A servo motor's stator carries twelve coils round a ten-pole magnet rotor, and this sheet is repeated to build its 55 mm stack: 110 a motor, 6.6 million a year. On one centre, the rotor is 40.0 mm across and runs at up to 5000 rpm, and the aluminium housing's seat is 72.00 mm, fitted at 200 °C and later warmed to 110 °C while it takes up 7.16 N m of peak torque. Each of twelve evenly spaced teeth gets 30 turns of 0.85 mm wire, at most ten side by side, over 0.25 mm film; a machine needle lays them and needs a lane 1.7 mm wide, and the maker's dies release one piece per stroke.

Ten poles at 5000 rpm reverse the iron at 417 Hz, so the stack is made of thin sheets: 0.5 mm M400-50A, blanked from strip whose varnish both insulates and bonds. The sheet then needs no rivets or interlocks that would short it.

The 41 mm bore leaves a 0.5 mm air gap. Slots open 2.4 mm to the bore, which gives the needle 0.35 mm each side. They run from 21.75 to 32.3 mm radius, room for ten wires at 0.91 mm pitch plus film.

Teeth are 6 mm wide. Their flux splits two ways in the outer ring, so that ring needs at least 3 mm; it has more than 3.2 mm at the slot corners.

The outside is 72.09 mm. The housing opens to 0.18 mm of clearance at 200 °C, and about 0.03 mm of grip is left at 110 °C, since aluminium outgrows steel.

CAD program (CadQuery, mm):

```python
"""Stator sheet."""

from math import cos, radians, tan
import cadquery as cq

SLOTS = 12
HALF_PITCH = 180 / SLOTS
SHEET_T = 0.5
STATOR_D, STATOR_BORE, TOOTH_W = 72.09, 41, 6
SLOT_TOP, SLOT_FLOOR, SLOT_MOUTH, SLOT_R = 21.75, 32.3, 2.4, 0.4


def slope(angle):
    return tan(radians(angle))


def slot_side(x, inset=0):
    """Half the width of a slot that lies along x."""
    return x * slope(HALF_PITCH) - (TOOTH_W / 2 + inset) / cos(radians(HALF_PITCH))


def slot_corners(inset=0):
    top, floor = SLOT_TOP + inset, SLOT_FLOOR - inset
    return [(top, -slot_side(top, inset)), (floor, -slot_side(floor, inset)), (floor, slot_side(floor, inset)), (top, slot_side(top, inset))]


def slotted_ring(outside, bore, mouth, thickness):
    opening = (
        cq.Workplane("XY")
        .box(SLOT_TOP - bore / 2 + 1, mouth, thickness, centered=(False, True, False))
        .translate((bore / 2 - 1, 0, 0))
    )
    slot = (
        cq.Workplane("XY")
        .polyline(slot_corners())
        .close()
        .extrude(thickness)
        .edges("|Z")
        .fillet(SLOT_R)
        .union(opening)
    )
    slots = (
        cq.Workplane("XY")
        .polarArray(0, HALF_PITCH, 360, SLOTS)
        .eachpoint(lambda loc: slot.val().moved(loc))
    )
    return (
        cq.Workplane("XY")
        .circle(outside / 2)
        .circle(bore / 2)
        .extrude(thickness)
        .cut(slots)
    )


sheet = slotted_ring(STATOR_D, STATOR_BORE, SLOT_MOUTH, SHEET_T)

result = sheet
```
